Behind the robot's base is an open-topped bay where the cabinet's cables end. It needs a lid and a connector panel. Datum: the swivel axis, x forward, z up from the base's underside. The bay's two side walls are 186 mm apart over their outsides, with tops at z 116 and M5 threads at x −258 and −190, y ±86. The base's foot ends at x −279, the walls at x −277 near the foot and −275 at their tops. In front, three things must stay clear: a round skirt of 160 mm radius about the swivel axis, which is open toward the bay; the swivel's stop bar, 22 mm wide, with its back at x −167 and its top at z 133; and a 6 mm hole in the left wall's top at x −143, y 86, for the pin that zeroes the swivel. The panel takes two M40 round connectors at y ±38, z 78, with lock nuts 48 mm across flats, and an M5 protective earth screw at y −38, z 36. Plugs are pushed and pulled by hand. Spatter and dust fall on it. 120 a year.

Lid and panel can be one piece, since they meet along a straight edge: 3 mm S235 sheet, laser-cut and bent once. That leaves no joint along the upper back edge, where dust would fall in, and the bend stiffens the panel where plugs are pushed in.

The piece is 186 mm wide, flush with the walls. The panel's inner face is at x −280, 1 mm behind the foot, and it reaches down to z 2, just above the base's underside. An upright gap of 3 to 5 mm stays open between the panel and the end of each wall. The lid covers it from above, but drifting dust can get in there, as it can at the bay's open front. The lid's front edge is an arc of 172 mm radius, which keeps 12 mm outside the skirt's circle, 4.6 mm from the stop bar's corners and 2 mm from the zeroing pin.

Four 5.5 mm holes take the lid's screws. The connectors have 40.5 mm holes, 76 mm apart, so their nuts clear each other. Paint protects the sheet, but a land round the earth screw is masked, because the earth needs bare metal.

The model, in build123d:

```python
"""Bay cover. Roof and connector panel of the bay behind the base."""

from build123d import *

CLEARANCE = {3: 3.4, 4: 4.5, 5: 5.5, 6: 6.6, 8: 9, 10: 11, 12: 13.5, 16: 18}


def grid(us, vs):
    return [(u, v) for u in us for v in vs]


def both(size):
    return (-size, size)


SKIRT_R = 158
BAY_X = (-275, -126)
BAY_Y = 93
BAY_TOP = 116
BAY_COVER_T = 3
BAY_BACK, BAY_COVER_ENDS, BAY_COVER_R = BAY_X[0] - 5, (-120, 2), SKIRT_R + 14
BAY_SCREWS = grid((-258, -190), both(86))
BASE_PLUGS = grid(both(38), [78])
BIG_SOCKET = 40
BAY_EARTH = (BASE_PLUGS[0][0], 36)                                                  # the panel's own earth screw
CUT = Mode.SUBTRACT
BELOW = (Align.CENTER, Align.CENTER, Align.MAX)


def sense(way):
    return -1 if way[0] == "-" else 1


def place(way, level, point=(0, 0)):
    at = list(point)
    at.insert("XYZ".index(way[-1]), level)
    return Vector(*at)


def seat(way, level, point=(0, 0)):
    """A place on a face that looks along way."""
    return Plane(place(way, level, point), x_dir=place(way, 0, (1, 0)), z_dir=place(way, sense(way))).location


def seats(way, level, points):
    return [seat(way, level, point) for point in points]


def across(axis, level):
    """The sketch plane square to an axis."""
    return {"X": Plane.YZ.offset(level), "Y": Plane.XZ.offset(-level), "Z": Plane.XY.offset(level)}[axis]


def outline(points, radius=0):
    """A polygon with rounded corners: one radius for all, or a third number at a point."""
    with BuildSketch() as sketch:
        corners = [p[:2] for p in points]
        clockwise = sum(a[0] * b[1] - a[1] * b[0] for a, b in zip(corners, corners[1:] + corners[:1])) < 0
        Polygon(*(corners[::-1] if clockwise else corners), align=None)
        for p in points:
            if r := (p[2] if len(p) > 2 else radius):
                fillet(sketch.vertices().sort_by_distance((*p[:2], 0))[0], r)
    return sketch.sketch


def prism(sketch, axis, start, end, taper=0, mode=Mode.ADD):
    """Extrudes a sketch along an axis from one level to another."""
    way = place(axis, 1 if end > start else -1)
    faces = [face if face.normal_at().dot(way) > 0 else -face for face in (across(axis, start) * sketch).faces()]
    extrude(faces, amount=abs(end - start), dir=way, taper=taper, mode=mode)


def turned(axis, rows, centre=(0, 0), mode=Mode.ADD):
    """Revolves an outline of (diameter, level) or (diameter, level, corner radius)."""
    origin, along, out = place(axis, 0, centre), place(axis, 1), place(axis, 0, (1, 0))
    half = outline([(row[1], row[0] / 2, *row[2:]) for row in rows])
    revolve((Plane(origin, x_dir=along, z_dir=along.cross(out)) * half).faces(), Axis(origin, along), mode=mode)


def disc(axis, d, start, end, centre=(0, 0), mode=Mode.ADD):
    turned(axis, [(0, start), (d, start), (d, end), (0, end)], centre, mode)


def drilled(places, d, depth):
    with Locations(*places):
        Cylinder(d / 2, depth, align=BELOW, mode=CUT)


t, back, (front, low) = BAY_COVER_T, BAY_BACK, BAY_COVER_ENDS
with BuildPart() as part:
    section = [(front, BAY_TOP), (back, BAY_TOP, t), (back, low), (back - t, low), (back - t, BAY_TOP + t, 2 * t), (front, BAY_TOP + t)]
    prism(outline(section), "Y", -BAY_Y, BAY_Y)
    disc("Z", 2 * BAY_COVER_R, BAY_TOP, BAY_TOP + t, mode=CUT)
    drilled(seats("+Z", BAY_TOP + t, BAY_SCREWS), CLEARANCE[5], t)
    drilled(seats("-X", back - t, BASE_PLUGS), BIG_SOCKET + 0.5, t)
    drilled([seat("-X", back - t, BAY_EARTH)], CLEARANCE[5], t)

result = part.part
```
